- Cross member of a floor track, one every 1,080 mm. Datum: the track's middle.
- Carries two rails on its top, 94 mm above the floor. Each has M12 threads at 458 mm from the datum, in pairs 60 mm apart along the track.
- Stands on M16 studs at 532 mm on either side, with a levelling nut above and below. Floor plates up to 16 mm thick lie under it, and it must be able to go down by 10 mm.
- Worst load: the near rail presses down with 25 kN at 466 mm, while the far rail pulls up with 13 kN at 454.
- A conductor line runs 365 mm from the datum on the near side and needs an M6 thread.
- 66 a year.

Taking moments, the near stud pushes up with about 22 kN and the far one pulls down with 10. As a beam the part has little to do: 22 kN x 66 mm is 1.5 kN m.

I use a channel with its back up, 114 wide and 54 high. The back gives the rails a flat seat, the legs add depth, and the lower nuts turn between them. Its legs end 40 mm above the floor, 24 above the thickest plate, so it can be levelled down. Bending is then about 120 MPa.

The harder place is local. The near nut presses its 22 kN into the back midway between the legs. That sets the wall at 9.5 mm and the steel at S355, since a 6.4 mm wall would see more than twice the stress.

It is sawn to 1,120 mm and drilled in a jig, which holds the rails' gauge from tie to tie.

CAD program (build123d, mm):

```python
"""Tie."""

from collections import defaultdict
from functools import cache
from typing import NamedTuple
from build123d import *

INCH = 25.4
RIGHT = (1, 0, 0)
BACK = (0, 1, 0)
DOWN = (0, 0, -1)
SIDES = (-1, 1)
HIGH = (Align.CENTER, Align.CENTER, Align.MAX)
TIE_W = 4.5 * INCH
TIE_H = 2.125 * INCH
TIE_T = 0.375 * INCH
TIE_L = 1120
RAIL_SCREW_X, RAIL_SCREW_Y = 30, 458
FOOT_Y = 532
LINE_Y = -365
COARSE = {5: 0.8, 6: 1, 8: 1.25, 10: 1.5, 12: 1.75, 14: 2, 16: 2}
CLEARANCE = {5: 5.5, 6: 6.6, 8: 9, 10: 11, 12: 13.5, 14: 15.5, 16: 17.5}  # ISO 273
SUNK_HEAD = {5: 11.2, 6: 13.44, 8: 17.92, 12: 26.88, 16: 33.6}  # ISO 10642


class Bore(NamedTuple):
    """A hole that enters at a point. A thread is drawn at its major diameter; a blind hole ends in the drill's point."""
    at: tuple
    along: tuple
    d: float
    depth: float
    kind: str = "drill"
    blind: bool = False
    pitch: float = 0
    sink: float = 0
    counterbore: tuple = ()

    @property
    def core(self):
        if self.kind == "drill":
            return self.d
        return round(self.d + 0.01 - (self.pitch or (0.2 if self.d < 13 else 0.5)), 1)

    @property
    def drilled(self):
        return self.depth + self.blind * 3 * self.pitch


def tapped(at, along, d, depth, pitch=0, blind=False):
    return Bore(at, along, d, depth, "tap", blind, pitch or COARSE[d])


def clear(at, along, screw, depth, sunk=False, counterbore=()):
    return Bore(at, along, CLEARANCE[screw], depth, sink=SUNK_HEAD[screw] if sunk else 0, counterbore=counterbore)


def drill(holes):
    """Cuts holes in the part that is being built."""
    alike = defaultdict(list)
    for hole in holes:
        alike[hole._replace(at=None, along=None)].append(Plane(hole.at, z_dir=-Vector(hole.along)))
    for hole, mouths in alike.items():
        with Locations(*mouths):
            Cylinder(hole.d / 2, hole.depth, align=HIGH, mode=Mode.SUBTRACT)
            if hole.blind:
                Cylinder(hole.core / 2, hole.drilled, align=HIGH, mode=Mode.SUBTRACT)
                with Locations((0, 0, -hole.drilled)):
                    Cone(0, hole.core / 2, 0.3 * hole.core, align=HIGH, mode=Mode.SUBTRACT)
            if hole.sink:
                Cone(0, hole.sink / 2, hole.sink / 2, align=HIGH, mode=Mode.SUBTRACT)
            if hole.counterbore:
                Cylinder(hole.counterbore[0] / 2, hole.counterbore[1], align=HIGH, mode=Mode.SUBTRACT)


def outline(*corners):
    """A face through corners (u, v), or (u, v, radius) where it is rounded."""
    face = Face(Wire.make_polygon([c[:2] for c in corners]))
    for u, v, radius in (c for c in corners if len(c) == 3):
        face = face.fillet_2d(radius, [face.vertices().sort_by_distance((u, v, 0))[0]])
    return face if face.normal_at().Z > 0 else -face


def channel(width, height, wall):
    """A channel's section, its back on v = 0."""
    return outline((-width / 2, 0), (width / 2, 0), (width / 2, height), (width / 2 - wall, height), (width / 2 - wall, wall),
                   (wall - width / 2, wall), (wall - width / 2, height), (-width / 2, height))


TIE_HOLES = [*(clear((0, side * FOOT_Y, 0), DOWN, 16, TIE_T) for side in SIDES),
             *(clear((i * RAIL_SCREW_X, side * RAIL_SCREW_Y, 0), DOWN, 12, TIE_T) for side in SIDES for i in SIDES),
             tapped((0, LINE_Y, 0), DOWN, 6, TIE_T)]


@cache
def make_tie():
    with BuildPart() as tie:
        extrude(Plane((0, 0, 0), x_dir=RIGHT, z_dir=BACK) * channel(TIE_W, TIE_H, TIE_T), TIE_L / 2, both=True)
        drill(TIE_HOLES)
    return tie.part


result = make_tie()
```
